A reducer and a turning coupling stand between two posts above a furnace's lifting slide. The space is open at the front and the back, and each side needs a guard against fingers.

- The posts' outer faces are 132 mm apart and their inner faces 108 mm. Plates above and below them are 165 mm apart.
- M4 threads are in the posts' edges, 120 mm apart, 12 and 145 mm above the lower plate.
- The reducer's case stands 1.5 mm behind the posts' edges and must not be touched when a hand, 80 mm wide, leans on the guard with 50 N.
- The rear guard goes on last, after the coupling has been tightened, and comes off for service.
- Room-temperature air, no dust or liquid.
- 60 a year.

A closed flat sheet is enough, because the posts already provide four screw points in one plane. It is laser-cut from 5052-H32, 1.5 mm thick, and anodised, with no folds.

The sheet is 132 mm wide, flush with the posts, and 164 mm high. That leaves 0.5 mm at the top and bottom, so it drops in between the plates without filing and no finger can follow.

Thickness comes from the 1.5 mm gap to the reducer. Taken as a strip as wide as the hand across the 108 mm opening, with 50 N at its middle, it bends by 50 x 108³ / (48 x 70,000 x 22.5) = 0.8 mm. A 1 mm sheet would bend by 2.8 mm and touch.

Four 4.5 mm holes take the M4 screws with a little play. The corners are rounded to 2 mm. The sheet is symmetrical from left to right, so the same piece fits front and back.

The model, in OpenSCAD:

```openscad
// Gear cover.

$fn = 96;

PORTAL_TOP = 1685;
COVER_T = 1.5;
GAP = 0.5;
LIFT_X = 66;
LIFT_HEAD = 1500;
LIFT_PLATE_T = 20;
HEAD_POST_T = 12;
GEAR_COVER_SCREWS = [1532, 1665];
CLEAR_M4 = 4.5;
CORNER_R = 2;
eps = 0.01;

LIFT_TOP = LIFT_HEAD + LIFT_PLATE_T;
HEAD_POST_X = LIFT_X - HEAD_POST_T / 2;

// A rectangle from corner a to corner b with rounded corners.
module oblong(a, b, radius) {
    translate(a + [radius, radius])
        offset(r = radius)
            square(b - a - 2 * [radius, radius]);
}

difference() {
    linear_extrude(COVER_T)
        oblong([-LIFT_X, GAP], [LIFT_X, PORTAL_TOP - LIFT_TOP - GAP], CORNER_R);

    for (s = [-1, 1], z = GEAR_COVER_SCREWS)
        translate([s * HEAD_POST_X, z - LIFT_TOP, -eps])
            cylinder(d = CLEAR_M4, h = COVER_T + 2 * eps);
}
```
